Where a welding robot's upper arm plugs into its shoulder, a row of screws lies open to dust and spatter. A cover is wanted that closes the joint and can be moved aside by hand for service.

Measured from the shoulder's end face, along the arm:

- The end face is a ring from 138 to 144 mm in diameter.
- A neck of 138 mm runs from 0 to 15 mm. Sixteen sunk M5 heads lie in it at 7.5 mm, and a dowel notch opens at its end.
- The arm leaves the neck at 120 mm diameter, tapers to 111 mm at 21 mm, and goes on as a plain painted tube.
- Before the joint is made, the cover must pass over the arm's 119.92 mm spigot. The arm's other end is larger.
- IP54; air up to 45 °C, with stray weld spatter.
- 400 a year.

The cover has to pass a 119.92 mm spigot and then seal on a 111 mm tube, so it must stretch. Silicone does that and stands spatter better than common rubbers. At 400 a year, compression moulding needs only a simple two-part tool.

It is one closed ring, 26 mm long. A skirt covers the neck with its screws and notch. It starts with a 138 mm bore and narrows to 137.4 mm, so it grips at the far end. The skirt is 3.5 mm thick at the shoulder, where it stands 0.5 mm proud of the 144 mm face.

From there a cone, about 2.5 mm thick, leads down to a 3 mm wide lip. The lip is moulded at 108.5 mm: 2.3% of stretch holds it on the tube, and passing the spigot takes 10.5%. No clip or screw is needed. For service it is pushed back along the arm.

The model, in FreeCAD:

```python
"""Arm collar."""

import FreeCAD as App
import Part
from FreeCAD import Vector

COLLAR_STRETCH = 2.5
ARM_BRANCH_D = 144
ARM_NECK_D = 138  # under the collar
ARM_NECK_H = 15
ARM_D = 111
COLLAR_H = 26


def section(points):
    """The half section of a round piece, from (diameter, z) corners."""
    corners = [Vector(d / 2, 0, z) for d, z in points]
    return Part.Face(Part.makePolygon(corners + corners[:1]))


def collar_profile():
    lip = ARM_D - COLLAR_STRETCH
    return [(ARM_NECK_D, 0), (ARM_BRANCH_D + 1, 0), (ARM_BRANCH_D - 2, ARM_NECK_H + 1.5), (ARM_D + 5, COLLAR_H), (lip, COLLAR_H), (lip, COLLAR_H - 3),
            (ARM_D + 5, COLLAR_H - 3), (ARM_NECK_D - 0.6, ARM_NECK_H)]


collar = section(collar_profile()).revolve(Vector(0, 0, 0), Vector(0, 0, 1), 360)

result = collar
Part.show(result)
```
